- Job: hold a solar cable in its connector against an 80 N pull, and squeeze a rubber seal onto the sheath.
- Datum: the floor of its recess in the housing; distances run out along the cable.
- Recess: 12.2 mm across, 2.5 mm deep, with two opposite notches 2.2 mm wide that can stop rotation. They are cut right through its wall; the nut's thread around them is 14.4 mm across inside.
- Nut: turns on the housing. When seated, its cone is 12.1 mm across at 4.5 mm and narrows at 30° to the axis, to 9.2 mm at 7 mm. From 7.2 mm it runs on as a 9 mm hole.
- Seal: silicone, 9 mm across, runs through the part to 5.8 mm.
- Cable: cross-linked sheath, 5.7 mm. It must slide through freely before tightening.
- Outdoors, −40 to +70 °C; flame-retardant.
- Quantity: 600,000 a year.

One ring has to let the cable through, then bite it when the nut turns. Eight slotted fingers do this. Their tips are drawn 0.5 mm a side larger than the seated cone, so seating the nut closes them by that much.

Each finger ends in a claw 1.2 mm long. The claws stand at 6.0 mm when free, clear of the 5.7 mm sheath, and close to 5.0 mm where the cone bears. The last 0.55 mm swings in further, by 1.5 × 0.5 / 4.85 × 0.55 = 0.085 mm a side, so their ends close to 4.83 mm, pressing up to 0.44 mm into the sheath. Behind the claws the fingers squeeze the seal.

The fingers are 1 mm thick at the root and 5.4 mm long. As they bend, the cone bears where their tips start to taper, 4.85 mm from the root. As flat strips they strain 1.5 × 1 × 0.5 / 4.85² = 3.2%, a little more with their curve. PA6 V0 takes that and slides on the cone.

The base is 12.0 mm across and 1.6 mm thick. Two lugs, 2 mm wide, drop into the notches, so the turning nut can't twist ring and cable. All slots open along the axis, and a plain two-part injection mould makes it.

The model, in FreeCAD:

```python
"""Clamp ring. Drawn free; z = 0 on the floor of its seat, and the cable runs out toward -z. The seated nut closes the fingers on the seal, and their claws up to 0.44 into the sheath."""

import math

import FreeCAD as App
import Part
from FreeCAD import Vector

DRAFT, ROOT_R = 1, 0.4
SPIGOT_L = 13.5
PILOT_D, PILOT_L, LUG_D, LUG_W = 12.2, 2.5, 13.6, 2  # the clamp ring's seat and key
PLAY = 0.1
NUT_L = 15
NUT_GAP = 4.5
NUT_HOLE_D = 9
NUT_FLOOR = 1.3
NUT_CONE = 30
NUT_SEAT = NUT_GAP + NUT_L - SPIGOT_L
SEAL_D = 9
CLAMP_BASE, CLAMP_L, CLAMP_END_D, CLAW_D, CLAW_L = 1.6, 7, 8.6, 6, 1.2
FINGERS, FINGER_T, FINGER_GAP, FINGER_PRESS = 8, 1, 1, 0.5
CLAMP_BORE = [(CLAW_D, -CLAMP_L), (CLAW_D, CLAW_L - CLAMP_L, 0.2), (CLAMP_END_D, CLAW_L - CLAMP_L, ROOT_R), (SEAL_D, -CLAMP_BASE), (SEAL_D + 0.3, 0)]


def slope(length, angle=DRAFT):
    return length * math.tan(math.radians(angle))


def turned(*profile):
    """A solid of revolution about z from (diameter, z) corners; a third number rounds the corner."""
    points = [Vector(0, d / 2, z) for d, z, *_ in profile]
    side = Part.Face(Part.makePolygon(points + points[:1]))
    solid = side.revolve(Vector(0, 0, 0), Vector(0, 0, 1), 360)
    for d, z, r in (corner for corner in profile if len(corner) == 3):
        edges = [
            e for e in solid.Edges
            if isinstance(e.Curve, Part.Circle)
            and abs(e.Curve.Radius - d / 2) < 1e-5
            and e.Curve.Center.distanceToPoint(Vector(0, 0, z)) < 1e-5
        ]
        solid = solid.makeFillet(r, edges)
    return solid


def nut_cone(z):
    """The diameter of the nut's inner cone, z from its cable end."""
    return NUT_HOLE_D + 2 * slope(z - NUT_FLOOR, NUT_CONE)


tip = [(nut_cone(NUT_SEAT + PILOT_L + z) + 2 * FINGER_PRESS, z) for z in (0.55 - CLAMP_L, -CLAMP_L)]
base_d = PILOT_D - 2 * PLAY
ring = turned((0, 0), (base_d, 0), (base_d, -CLAMP_BASE), (SEAL_D + 2 * FINGER_T, -CLAMP_BASE), *tip, (0, -CLAMP_L))
lug = Part.makeBox(LUG_W, LUG_D, CLAMP_BASE, Vector(-LUG_W / 2, -LUG_D / 2, -CLAMP_BASE))
ring = ring.fuse(lug).removeSplitter()
ring = ring.cut(turned((0, -CLAMP_L), *CLAMP_BORE, (0, 0)))

slot = Part.makeBox(SEAL_D / 2, FINGER_GAP, CLAMP_L, Vector(SEAL_D / 4, -FINGER_GAP / 2, -CLAMP_BASE - CLAMP_L))
for i in range(FINGERS):
    ring = ring.cut(slot.rotated(Vector(0, 0, 0), Vector(0, 0, 1), i * 360 / FINGERS))

result = ring.removeSplitter()
Part.show(result)
```
